One arm design serves all six motors of a training hexacopter, so 9,000 are needed a year, cheaply. Measure in mm from the motor's axis, inboard along the arm.

Requirements:
- Motor on top: M2 screws from below on 12 and 16 circles, on the diagonals; its shaft clip, 4 across, must turn freely.
- Root clamped between two plates whose edges are at 109, by M3 screws at 116 (7 to each side) and 128. The upper plate is a live circuit board. The arm's heading must hold within half a degree.
- A clip-on leg grips the edges at 25.5 to 29.5. It fits 4 thickness and 19.9 width at 25.5, widening 1.8° a side inboard. Its two lugs, 2.1 long, stand at 14.5 and locate it.
- Three motor wires run along the arm and need tying.
- Loads: 5 N thrust; in a landing 27 N up and 13.5 N outward on the foot, 68 below.

The arm is of glass-epoxy laminate (FR4): it insulates, as the live board on its root needs, and a router cuts it from 4 mm sheet in one set-up. Phenolic laminate does both for less money, but is too weak for the landing.

The arm is 147 mm long and tapers from 25.2 mm at the plates' edge to a neck of about 19.5 mm, following the bending moment. The pad widens to 27.6 mm. Its four diagonal slots take screw circles from 12 to 19 mm, round a 4.5 mm hole for the shaft clip.

Root holes of 3.1 mm let the arm turn by only 0.1/14, or 0.4 degrees. A 2.4 mm cross slot gives the leg's lugs 0.15 mm each way. Two tie slots hold the wires, and two three-lobed openings let them pass through.

The inboard opening is the most stressed section, with 11 mm of width left at 87 mm. Thrust gives 15 MPa there. The landing gives (27 x 59.5 + 13.5 x 70) / 29.3 = 87 MPa. That is above the 50 MPa I allow in phenolic, but FR4 breaks in bending only at about 340 MPa, nearly four times the 87. It costs more, and at about 21 g the arm is some 5 g heavier than in phenolic, but the leg fits the same 4 mm.

The model, in OpenSCAD:

```openscad
// Arm. The origin is on the motor's axis, at the arm's underside; inboard is -x.

$fn = 96;

ARM_T = 4;  // glass-epoxy laminate (FR4); phenolic is too weak for the landing
M3_CLEAR = 3.2;
ROOT_X = -109;  // where the arm leaves the board
ROOT_HALF = 12.6;
NECK_X = -18;
NECK_HALF = 9.7;
ARM_TAPER = (ROOT_HALF - NECK_HALF) / (NECK_X - ROOT_X);
HEEL_X = -121;  // pointed root
HEEL_TIP_X = -137;
HEEL_R = 6;
PAD_SHOULDER = [-14, 14];
PAD_END = [13.5, 8.5];
PAD_R = 10;
ARM_CORNER_R = 2;
ARM_SCREWS = [[-116, 7], [-116, -7], [-128, 0]];
ARM_SCREW_HOLE = 3.1;  // close holes: the three screws clock the arm within 0.4 degrees
SHAFT_HOLE = 4.5;
MOTOR_SLOT_W = 2.3;
MOTOR_PATTERN = [12, 19];  // for motors with M2 threads in their base (1806 and 2204 on 12 x 16), not for M3
PAD_SLOT_X = -14.5;
PAD_SLOT = [10.5, 2.4];
WAY_X = -69.5;  // middle of the tie slots and wire ways
TIE_SLOT = [14.5, 2.6];
TIE_SLOT_Y = 6.6;
WAY_HOLE_X = 23;  // from WAY_X to each round hole
WAY_ARC_R = 7;
WAY_ARC_W = 4.2;
WAY_ARC_ANGLE = 76;
WAY_EYE_D = 6.4;
WAY_EYE_X = 8.5;
ARC_STEPS = 24;

function arm_half(x) = NECK_HALF + (NECK_X - x) * ARM_TAPER;

function unit(v) = v / norm(v);

function arc(centre, r, start, end) = [
    for (i = [0:ARC_STEPS])
        let (a = start + (end - start) * i / ARC_STEPS)
        centre + r * [cos(a), sin(a)]
];

// The arc of radius r that rounds corner p, between its neighbours a and b.
function rounded_corner(a, p, b, r) =
    let (
        u = unit(a - p),
        v = unit(b - p),
        half_angle = acos(u * v) / 2,
        inward = unit(u + v),
        middle = atan2(-inward.y, -inward.x),
        sweep = sign(cross(p - a, b - p)) * (90 - half_angle)
    )
    arc(p + inward * r / sin(half_angle), r, middle - sweep, middle + sweep);

// A face that is symmetric about x, from the corners [x, y, radius] of its +y half.
module rounded_outline(half) {
    corners = concat(half, [
        for (i = [len(half) - 1:-1:0])
            if (half[i].y != 0) [half[i].x, -half[i].y, half[i].z]
    ]);
    n = len(corners);
    points = [for (c = corners) [c.x, c.y]];
    polygon([
        for (i = [0:n - 1])
            each rounded_corner(points[(i + n - 1) % n], points[i], points[(i + 1) % n], corners[i].z)
    ]);
}

// A slot along x, from its overall length and width.
module slot(size) {
    hull()
        for (side = [-1, 1])
            translate([side * (size.x - size.y) / 2, 0])
                circle(d = size.y);
}

// Three lobes, for a motor's three wires, curved about the hole beside them.
module wire_way() {
    a = WAY_ARC_ANGLE / 2;
    polygon(concat(
        arc([0, 0], WAY_ARC_R + WAY_ARC_W / 2, -a, a),
        arc([0, 0], WAY_ARC_R - WAY_ARC_W / 2, a, -a)
    ));
    for (end = [-a, a])
        rotate(end)
            translate([WAY_ARC_R, 0])
                circle(d = WAY_ARC_W);
    translate([WAY_EYE_X, 0])
        circle(d = WAY_EYE_D);
}

module arm() {
    linear_extrude(height = ARM_T)
        difference() {
            rounded_outline([
                [HEEL_TIP_X, 0, HEEL_R],
                [HEEL_X, arm_half(HEEL_X), HEEL_R],
                [NECK_X, NECK_HALF, ARM_CORNER_R],
                [PAD_SHOULDER.x, PAD_SHOULDER.y, ARM_CORNER_R],
                [PAD_END.x, PAD_END.y, PAD_R]
            ]);
            circle(d = SHAFT_HOLE);
            for (a = [45:90:315])
                rotate(a)
                    translate([(MOTOR_PATTERN[0] + MOTOR_PATTERN[1]) / 4, 0])
                        slot([(MOTOR_PATTERN[1] - MOTOR_PATTERN[0]) / 2 + MOTOR_SLOT_W, MOTOR_SLOT_W]);
            translate([PAD_SLOT_X, 0])
                rotate(90)
                    slot(PAD_SLOT);
            for (y = [TIE_SLOT_Y, -TIE_SLOT_Y])
                translate([WAY_X, y])
                    slot(TIE_SLOT);
            for (p = ARM_SCREWS)
                translate(p)
                    circle(d = ARM_SCREW_HOLE);
            for (a = [0, 180])
                translate([WAY_X, 0])
                    rotate(a)
                        translate([-WAY_HOLE_X, 0]) {
                            circle(d = M3_CLEAR);
                            wire_way();
                        }
        }
}

arm();
```
